A 1.5 kg gearmotor lies level in a robot's tub, bolted to a bracket at its front face; this part supports its rear, 140 mm behind that face. The motor's case is 54 mm across and its axis 34 mm above the floor. To tension the chain the motor shifts 5 mm sideways, toward or away from the wheel axle, and the 3 mm floor has a slot for an M4 screw from below, 22 mm from the motor's axis on the axle's side. On the other side the floor may slope up and pass 32 mm from the axis in the middle of that shift, and 31.2 mm at its end. A lid lies 35 mm above the axis. Kerb shocks of 5 g put about 45 N on the support. Forty a year.

The support has to grip a round case without pulling it out of line with the front bracket. A slit ring does that: its foot is screwed to the floor first, and only then is the ring closed.

I laser cut the whole outline from 8 mm 5052, thick enough for M4 threads in its edges, which are drilled and tapped in a jig. The bore is 54.2 mm and the ring 61 mm outside, which leaves a wall of 3.4 mm and clears the lid by 4.5 mm and the sloping floor by 1.5 mm, or by 0.7 with the motor at the end of its shift. A 62 mm ring would have only 0.2 mm there, which is too little: a fold 1° too steep uses it up, and the ring then stops the motor short of its full shift. The foot stands on the axle's side only, where the floor is flat. Its thread, 22 mm out, passes the bore with 3.6 mm of metal between.

A 6 mm slit opens toward the axle. An M4 x 20 screw 35 mm from the axis passes the upper lug and finds 7 mm of thread in the lower one, which the foot holds still.

The part in CadQuery (millimetres):

```python
"""Motor clamp. The motor's axis is z, and y points up."""

import cadquery as cq

CLEAR = {3: 3.4, 4: 4.5, 5: 5.5, 6: 6.6}
PLATE = 3
TYRE_D = 254
AXLE_Z = TYRE_D / 2
CLAMP_T = 8
CLAMP_BORE = 54.2
CLAMP_D = 61
CLAMP_SLIT = 6
CLAMP_LUG = 10
CLAMP_FOOT_X, CLAMP_PINCH_X, CLAMP_TAP = 22, 35, 9
TUB_Z = 90
FLOOR_Z = TUB_Z + PLATE


def clamp_outline():
    """A slit ring on a foot; x points to the axle."""
    floor, lug = FLOOR_Z - AXLE_Z, CLAMP_PINCH_X + 6
    return (
        cq.Sketch()
        .circle(CLAMP_D / 2)
        .polygon([(0, floor), (CLAMP_FOOT_X + 10, floor), (lug, floor / 2), (lug, CLAMP_LUG), (0, CLAMP_LUG), (0, floor)])
        .circle(CLAMP_BORE / 2, mode="s")
        .push([(lug / 2, 0)])
        .rect(lug, CLAMP_SLIT, mode="s")
        .reset()
        .clean()
    )


CLAMP_TAPS = [(CLAMP_FOOT_X, FLOOR_Z - AXLE_Z, 1), (CLAMP_PINCH_X, -CLAMP_SLIT / 2, -1)]  # M4: where each begins, and its way along y

clamp = cq.Workplane("XY").placeSketch(clamp_outline()).extrude(CLAMP_T)
clamp = clamp.cut(
    cq.Workplane("XZ", origin=(CLAMP_PINCH_X, 0, CLAMP_T / 2)).circle(CLEAR[4] / 2).extrude(-CLAMP_LUG)
)
for x, y, way in CLAMP_TAPS:
    mouth = cq.Workplane("XZ", origin=(x, y, CLAMP_T / 2))
    clamp = clamp.cut(mouth.circle(4 / 2).extrude(-way * CLAMP_TAP))
    clamp = clamp.cut(mouth.circle(3.3 / 2).extrude(-way * (CLAMP_TAP + 2)))

result = clamp
```
